Design the rear closure of a nitrogen gas spring, which also houses its filling valve. Heights are from the outer end, toward the gas.

- Tube: M11 x 0.75 from 3.5 to 10.5; 9.5 H7 bore from 12.5 to 16; 45° seat narrowing to 8.5 at 16.5. Outer ends flush.
- The rod's 7.6 mm heel may strike this part at 16.5, and nothing else.
- Assembly key: four 1.5 mm pins on a 9.6 circle, 2 mm long.
- Charging adapter: M6, 5 mm of thread, sealing on a flat face up to 8 mm across.
- Valve poppet: 5 mm head, underside resting at 10.3; below it a 2 x 1 O-ring, squeezed 20% at most, and a 2.47 mm guide bead from 9.1 to 9.5.
- Valve retainer: 6.23 across, 2 thick, pressed in to 14.3; 5.6 mm of width for gas between it and the poppet's seat.
- A port screw seals on the edge of a 2.5 mm throat at 8.
- 480 bar from the gas side. Quantity: 10,000 a year.

At 480 bar the gas pushes on the 9.5 mm seal circle with 48 x 70.9 = 3.4 kN. A turned plug of quenched and tempered 42CrMo4 takes this on its M11 thread, and its 45° nose is tightened against the tube's seat.

The O-ring groove lies ahead of the thread and keeps gas out of it. Its floor lies 0.75 mm from the tube's bore, for a 1 mm cord, and the 9.47 mm spigot leaves 0.03 mm of play behind the rubber.

The valve side is a row of steps cut from one end: 6.2 mm for the retainer, a 5.6 mm pocket, a 4.4 mm recess 0.8 mm deep for the O-ring, and the throat. The recess limits the squeeze to 20%, because the poppet's head then lands on metal. The retainer ends 0.2 mm below the face, so the rod strikes only the plug.

From the outer end the port is drilled to 8 mm and tapped to 6.5 mm, which leaves 5 mm of full thread. The four milled notches stop at an 8 mm circle, clear of the adapter's sealing face.

CAD program (FreeCAD, mm):

```python
"""Base plug. Origin: the base. It lies flush inside the tube"""

import FreeCAD as App
import Part
from FreeCAD import Vector

STROKE = 22
RESERVE = 1
OVERTRAVEL = 1  # the rod's tip can sink this far below the spring's front face before the rod strikes this plug
STAND_OUT = STROKE + RESERVE
TRAVEL = STAND_OUT + OVERTRAVEL
SPIGOT_PLAY = 0.03  # on the diameter, in an H7 bore: the gap behind each O-ring, too narrow for it to extrude
BREAK = 0.2
THREAD_CHAMFER = 0.5
CORD = 1
GLAND_DEPTH = 0.75
GLAND_W = 1.5
BORE_D = 8.5
STOP_Z = 45.5
PLUG_D = 11
PLUG_BORE = 9.5
COLLAR_T = 1.7
HEEL_T = 0.8
BAND_W = 2.4
BAND_SIDE_PLAY = 0.1
COLLAR_L = COLLAR_T + BAND_W + BAND_SIDE_PLAY + HEEL_T
PLUG_L = STOP_Z - COLLAR_L - TRAVEL  # its end is the rod's inner stop
PLUG_LAND = 1.5
PLUG_THREAD_TO = 10.3
PLUG_GLAND_Z = PLUG_L - PLUG_LAND - GLAND_W / 2
NOTCHES, NOTCH_W, NOTCH_CIRCLE, NOTCH_DEPTH, NOTCH_TURN = 4, 1.6, 9.6, 2.2, 45  # for a pin key, outside the adapter's sealing face
PORT_D = 6
PORT_CORE = 5
PORT_CORE_DEPTH = 8
PORT_DEPTH = 6.5  # a bottoming tap leaves 5 of full thread
THROAT_D, SEAT_D, SEAT_Z, SEAT_DEPTH, POCKET_D = 2.5, 4.4, 9.5, 0.8, 5.6  # the charge squeezes the valve's O-ring, by 20% at most
FLOOR_Z = SEAT_Z + SEAT_DEPTH
POPPET_T = 0.8
SPRING_L = 3.2
RETAINER_D = 6.2
RETAINER_Z = FLOOR_Z + POPPET_T + SPRING_L


def disc(d, z0, z1):
    """A round step of diameter d between two heights."""
    return Part.makeCylinder(d / 2, z1 - z0, Vector(0, 0, z0))


def rim(piece, d, z):
    """The round edge of diameter d at height z."""
    return [e for e in piece.Edges if isinstance(e.Curve, Part.Circle)
            and abs(2 * e.Curve.Radius - d) + abs(e.Curve.Center.z - z) < 0.001]


def gland(bore, z):
    """The groove for an O-ring that seals in that bore."""
    floor_d = bore - 2 * GLAND_DEPTH
    z0, z1 = z - GLAND_W / 2, z + GLAND_W / 2
    return disc(floor_d + 2 * CORD, z0, z1).cut(disc(floor_d, z0, z1))


def notch():
    """A notch on the x axis, round at its inner end and open outwards."""
    r = NOTCH_W / 2
    x0 = NOTCH_CIRCLE / 2
    x1 = x0 + 2 * NOTCH_W
    end = Part.Arc(Vector(x0, r, 0), Vector(x0 - r, 0, 0), Vector(x0, -r, 0)).toShape()
    sides = Part.makePolygon([Vector(x0, -r, 0), Vector(x1, -r, 0), Vector(x1, r, 0), Vector(x0, r, 0)])
    return Part.Face(Part.Wire([end] + sides.Edges)).extrude(Vector(0, 0, NOTCH_DEPTH))


spigot_d = PLUG_BORE - SPIGOT_PLAY
plug = disc(PLUG_D, 0, PLUG_THREAD_TO).fuse(disc(spigot_d, PLUG_THREAD_TO, PLUG_L)).removeSplitter()
plug = plug.makeChamfer(BREAK, rim(plug, PLUG_D, 0))
plug = plug.makeChamfer(THREAD_CHAMFER, rim(plug, PLUG_D, PLUG_THREAD_TO))
plug = plug.makeChamfer((spigot_d - BORE_D) / 2, rim(plug, spigot_d, PLUG_L))  # seats in the tube
plug = plug.cut(gland(PLUG_BORE, PLUG_GLAND_Z))
plug = plug.cut(disc(THROAT_D, 0, PLUG_L))
plug = plug.cut(disc(PORT_CORE, 0, PORT_CORE_DEPTH))
plug = plug.cut(disc(PORT_D, 0, PORT_DEPTH))
plug = plug.cut(disc(SEAT_D, SEAT_Z, PLUG_L))
plug = plug.cut(disc(POCKET_D, FLOOR_Z, PLUG_L))
plug = plug.cut(disc(RETAINER_D, RETAINER_Z, PLUG_L))
plug = plug.makeChamfer(BREAK, rim(plug, RETAINER_D, PLUG_L))
for i in range(NOTCHES):
    plug = plug.cut(notch().rotated(Vector(0, 0, 0), Vector(0, 0, 1), i * 360 / NOTCHES))

result = plug.rotated(Vector(0, 0, 0), Vector(0, 0, 1), NOTCH_TURN)
Part.show(result)
```
